The job is the front support of a cylindrical hull in an underwater vehicle. Sizes count from the hull's axis and from the aft face of its front flange, which the support touches.

- Hull: 200 diameter, resting on sponge 20 wide and 6 thick, squeezed to 4, over 80 degrees at the bottom.
- Hold-down strap: feet at 113 either side, 76 below the axis, with M6 holes; it pulls 200 N.
- Frame: rail inner faces 140 either side. A slotted cross member has its front face 25 aft and its centre 117 below the axis. M6 screws enter it at 114 either side.
- Flange nuts: M5, 8 across flats, 5 high, rim 11.8 × 1, at radius 118, straight down and 45 degrees to each side. The lowest can't be reached once the hull is in, yet its bolt must come undone.

If the vehicle hangs bow up, the 12 kg hull pushes aft on it. Sea water; five a year.

This part has to fill the 25 mm between flange and cross member, cradle the hull and hold one nut. Acetal plate suits that: it doesn't corrode, takes threads and won't scratch the hull. At five a year it is milled.

The seat has a radius of 104, which is the hull plus 4 of squeezed sponge. Below it 44 mm of material remains, or about 24 under the lowest nut. The body is 279 wide, so it drops between rails 280 apart. The hull's 120 N push passes straight through the plate into the cross member.

The lowest nut sits in a slot 8.2 wide, which stops its 8 mm flats from turning. A recess 13 wide and 2.2 deep takes the rim, and the slot behind is too narrow for the rim to pass. The slot opens upwards, so the nut enters as the hull is lowered. The two nuts beside it get notches 14 wide for a socket. The strap's M6 threads run 19 deep from the top.

CAD program (build123d, mm):

```python
"""Front saddle. The origin lies on the hull's axis, in the aft face, which meets the cross member; y points up, and z forward to the flange at z = 25."""

import math
from build123d import *

Y = Vector(0, 1, 0)
SIDES = (1, -1)  # port, starboard
CLEAR = {3: 3.4, 4: 4.5, 5: 5.5, 6: 6.6, 8: 9}  # clearance holes, ISO 273
PITCH = {3: 0.5, 4: 0.7, 5: 0.8, 6: 1, 8: 1.25, 12: 1.5, 16: 1.5}  # M12 and M16 are fine threads
POINT = 0.3  # height of a drill's point over its diameter
PROFILE = 30
FRAME_W = 340
RAIL_TOP = 130
INNER_X = FRAME_W / 2 - PROFILE
RAIL_Z = RAIL_TOP - PROFILE / 2
BRACKET_HOLE = 26
HULL_Z = 232
TUBE_D = 200
BOLT_CIRCLE, BOLTS = 236, 8
SADDLE_T, SADDLE_TOP, SADDLE_FOOT, SADDLE_KEEL_W, SADDLE_PLAY, SADDLE_CORNER = 25, 156, 84, 190, 0.5, 4
SADDLE_BOLT_X, NUT_ROOM_D, SADDLE_TAP, SADDLE_DRILL = INNER_X - BRACKET_HOLE, 14, 19, 23
NUT_SLOT_W, NUT_SLOT_DROP, NUT_RECESS, SLOT_RUN_OUT = 8.2, 2, (13, 2.2), 20  # the front saddle keeps the front flange's lowest nut from turning and from dropping, so its bolt is worked from the bow alone
LINER_T = 6
LINER_SQUEEZE = 2
SEAT_R = TUBE_D / 2 + LINER_T - LINER_SQUEEZE
STRAP_HOLE_X = 113


def at(point, z_dir, x_dir=None):
    return Location(Plane(Vector(point), x_dir=x_dir, z_dir=z_dir))


def tapped_hole(d, thread, drill):
    """What tap and drill take out below z = 0."""
    core = (d - PITCH[d]) / 2
    with BuildPart() as hole:
        with BuildSketch(Plane.XZ):
            Polygon((0, 0), (0, -drill - 2 * core * POINT), (core, -drill), (core, -thread), (d / 2, -thread), (d / 2, 0), align=None)
        revolve(axis=Axis.Z)
    return hole.part


BOLT_SPOTS = [(BOLT_CIRCLE / 2 * math.cos(k * math.tau / BOLTS), BOLT_CIRCLE / 2 * math.sin(k * math.tau / BOLTS)) for k in range(BOLTS)]
KEPT_NUT = (0, -BOLT_CIRCLE / 2)
NUT_NOTCHES = [(*BOLT_SPOTS[5], NUT_ROOM_D), (0, KEPT_NUT[1] - NUT_SLOT_DROP, NUT_SLOT_W), (*BOLT_SPOTS[7], NUT_ROOM_D)]  # for the front flange's three lowest nuts


def open_slot(x, y, width, turn=90):
    """Round about x, y, and open towards turn."""
    with BuildSketch() as slot:
        with Locations(Location((x, y, 0), turn) * Pos(SLOT_RUN_OUT / 2, 0)):
            SlotCenterToCenter(SLOT_RUN_OUT, width)
    return slot.sketch


def saddle_section(notches=()):
    """Seen from the bow, about the hull's axis."""
    top, side, foot = SADDLE_TOP - HULL_Z, RAIL_TOP - PROFILE - HULL_Z, SADDLE_FOOT - HULL_Z
    half = [(SADDLE_KEEL_W / 2, foot), (SADDLE_KEEL_W / 2 + side - foot, side), (INNER_X - SADDLE_PLAY, side), (INNER_X - SADDLE_PLAY, top)]
    slots = [open_slot(*notch) for notch in notches]
    with BuildSketch() as section:
        Polygon(*half, *[(-x, y) for x, y in half[::-1]], align=None)
        fillet([v for v in section.vertices() if v.Y < top - 1 and (v.Y < side - 1 or abs(v.X) > INNER_X - 1)], SADDLE_CORNER)
        fillet([v for v in section.vertices() if abs(abs(v.X) - half[1][0]) < 0.01], 2 * SADDLE_CORNER)
        Circle(SEAT_R, mode=Mode.SUBTRACT)
        for slot in slots:
            add(slot, mode=Mode.SUBTRACT)
    return section.sketch


SADDLE_HOLES = [(s * SADDLE_BOLT_X, RAIL_Z - HULL_Z) for s in SIDES]
STRAP_TAPS = [(s * STRAP_HOLE_X, SADDLE_TOP - HULL_Z, SADDLE_T / 2) for s in SIDES]


def saddle_plate(section):
    hole = tapped_hole(6, SADDLE_TAP, SADDLE_DRILL)
    with BuildPart() as saddle:
        extrude(section, amount=SADDLE_T)
        with Locations(*SADDLE_HOLES):
            Hole(CLEAR[6] / 2)
        with Locations(*[at(point, Y) for point in STRAP_TAPS]):
            add(hole, mode=Mode.SUBTRACT)
    return saddle.part


plate, recess = saddle_plate(saddle_section(NUT_NOTCHES)), Pos(0, 0, SADDLE_T) * open_slot(*KEPT_NUT, NUT_RECESS[0])
with BuildPart() as saddle:
    add(plate)
    extrude(recess, amount=-NUT_RECESS[1], mode=Mode.SUBTRACT)  # for the kept nut's rim

result = saddle.part
```
